- Bearing housing at the end of a jib link that swings about an upright post.
- Datum: lower end face.
- Bearings: taper roller 30211 (55 x 100 x 22.75), its cup's inner end 35 mm up; taper roller 32916 (80 x 110 x 20), its cup's inner end 126 mm up. Their cups are pushed toward each other, and must be removable with a drift.
- Link: steel box beam 100 wide, 140 high, 6 mm wall, from 5 to 145 mm up, notched to 130.2 mm diameter.
- A friction ring, 102 to 118 mm in diameter, rubs on the lower face.
- The post's flange passes 152 mm up.
- Load: 3.5 kN m bending.
- 40 a year.

With bearing middles about 112 mm apart, 3.5 kN m makes 31 kN on each. The housing must stay round under that and be weldable to the beam, so it is turned from thick-walled S355 tube, 130 mm outside.

It is 150 mm high, 5 mm beyond the beam at each end for the welds, and 2 mm short of the flange.

The seats are 99.98 mm, 35 deep from below, and 109.93 mm, 24 deep from above. They are finished after welding. The thinnest wall, at the upper seat, is 10 mm.

Between the seats the bore is 90 mm for 15 mm, then 102 mm. These ledges hold the cups, clear the roller cages and leave part of each cup's back open to a drift. The lower face stays unpainted for the friction ring; its 1 mm chamfers leave that track whole.

The part in FreeCAD (millimetres):

```python
"""Pivot hub."""

import FreeCAD as App
import Part
from FreeCAD import Vector

ABUTMENT = 90
SEAT_BORE = 99.98
LEAD = 1
SEAT_DEPTH = 35
HUB_D = 130
HUB_H = 150
ROOT_SEAT_BORE = 109.93
ROOT_ABUTMENT = 102
ROOT_SEAT_DEPTH = 24
ABUTMENT_L = 15

hub = Part.makeCylinder(HUB_D / 2, HUB_H)
hub = hub.cut(Part.makeCylinder(ABUTMENT / 2, HUB_H))
hub = hub.cut(Part.makeCylinder(SEAT_BORE / 2, SEAT_DEPTH))

top = Vector(0, 0, HUB_H)
down = Vector(0, 0, -1)
hub = hub.cut(Part.makeCylinder(ROOT_ABUTMENT / 2, HUB_H - SEAT_DEPTH - ABUTMENT_L, top, down))
hub = hub.cut(Part.makeCylinder(ROOT_SEAT_BORE / 2, ROOT_SEAT_DEPTH, top, down))

ends = [
    e for e in hub.Edges
    if abs(e.CenterOfMass.z) < 1e-4 or abs(e.CenterOfMass.z - HUB_H) < 1e-4
]
hub = hub.makeChamfer(LEAD, ends)

result = hub
Part.show(result)
```
